Turning this screw by hand sets the outlet pressure of an air regulator, by pressing a spring down. Sizes are measured up from its lower end.

- Below: a steel spring rest with a dimple of 4 mm radius. The spring pushes back with up to 735 N, and the rest shouldn't turn with the screw.
- Around it: a zinc neck with 14 mm of M10 x 1 thread. Travel is 14.5 mm.
- At the highest setting the neck's top is 34.9 mm up, with a 4.5 mm locknut on it. The screw must stop there, against the nut.
- Above: a plastic handwheel is moulded on from 42.9 to 65.8 mm. Its mould needs a plain round to close on, and the wheel must neither slip nor pull off.
- Hand torque: 1.5 N m at most, greased.
- It must screw out upward so that a bracket can be fitted over the neck.
- Indoors, -10 to 60 °C; 20,000 a year.

Torque decides the thread and the tip. With friction of 0.2, M10 x 1 takes 0.735 kN x 4.7 mm x 0.265 = 0.92 N m at the full load. The tip is a ball of 3.9 mm radius in the 4 mm dimple. It bears close to the axis, so it adds little torque and hardly drags the rest round.

I turn the spindle from brass bar, which cuts cleanly and doesn't rust.

A 12 mm collar starts 39.4 mm up and lands on the locknut at the highest setting. The thread ends in a relief 2 mm wide and 8.6 mm in diameter, so the nut can run right up to the collar. There 1.5 N m from the hand gives a shear stress of 16 x 1,500 / (3.14 x 8.6³) = 12 MPa.

The collar stays plain to 45.5 mm, and the handwheel's mould closes on it. Above, a 10 mm groove keeps the wheel from pulling off, and the 15 mm long head is knurled to carry the torque.

CAD program (CadQuery, mm):

```python
"""Spindle."""

from math import cos, radians, tan
import cadquery as cq

AXIS_Z = 146
BODY_TOP = 17
RELIEF_W = 2.5
RECESS_H = 2.1
BONNET_H = 63.5
SPINDLE_D = 10
LOCKNUT_H = 4.5
SPINDLE_L, TIP_R, TIP_L, COLLAR_D, KNURL_L, KEY_D = 63, 3.9, 5.5, 12, 15, 10
SPINDLE_RELIEF_D, SPINDLE_RELIEF_W = 8.6, 2
TRAVEL_IN = 9
REST_T = 2
DIMPLE_R = 5.7
DIMPLE_BEND = 4
DIMPLE_ANGLE = 60
RANGE_SPRING = dict(wire=3.6, outer=22, active_coils=5.5, free_length=46.2, fitted_length=43.5)  # 50 N/mm
CLAMPED_T = 0.9
DISH = 2
PLATE_T = 1.2
JOINT_Z = AXIS_Z + BODY_TOP
NECK_Z = JOINT_Z + BONNET_H
PILOT_H = RECESS_H - CLAMPED_T
PLATE_Z = JOINT_Z - PILOT_H - DISH
SPRING_Z = PLATE_Z + PLATE_T
REST_Z = SPRING_Z + RANGE_SPRING["fitted_length"]
DIMPLE_DEPTH = DIMPLE_R * tan(radians(DIMPLE_ANGLE)) - DIMPLE_BEND * (1 / cos(radians(DIMPLE_ANGLE)) - 1)
SPINDLE_Z = REST_Z + REST_T - DIMPLE_DEPTH
COLLAR_Z = NECK_Z + LOCKNUT_H + TRAVEL_IN - SPINDLE_Z

r, relief, collar, key = SPINDLE_D / 2, SPINDLE_RELIEF_D / 2, COLLAR_D / 2, SPINDLE_L - KNURL_L
tip_mid = TIP_R * cos(radians(45))
spindle = (
    cq.Workplane("XZ")
    .moveTo(0, 0)
    .threePointArc((tip_mid, TIP_R - tip_mid), (TIP_R, TIP_R))
    .lineTo(TIP_R, TIP_L)
    .lineTo(r, TIP_L + r - TIP_R)
    # The plain collar stops on the locknut, and the handwheel's mould closes on it
    .lineTo(r, COLLAR_Z - SPINDLE_RELIEF_W)
    .lineTo(relief, COLLAR_Z - SPINDLE_RELIEF_W)
    .lineTo(relief, COLLAR_Z)
    .lineTo(collar, COLLAR_Z)
    .lineTo(collar, key - RELIEF_W)
    .lineTo(KEY_D / 2, key - RELIEF_W)
    .lineTo(KEY_D / 2, key)
    .lineTo(collar, key)
    .lineTo(collar, SPINDLE_L - 0.5)
    .lineTo(collar - 0.5, SPINDLE_L)
    .lineTo(0, SPINDLE_L)
    .close()
    .revolve(360, (0, 0, 0), (0, 1, 0))
)

result = spindle
```
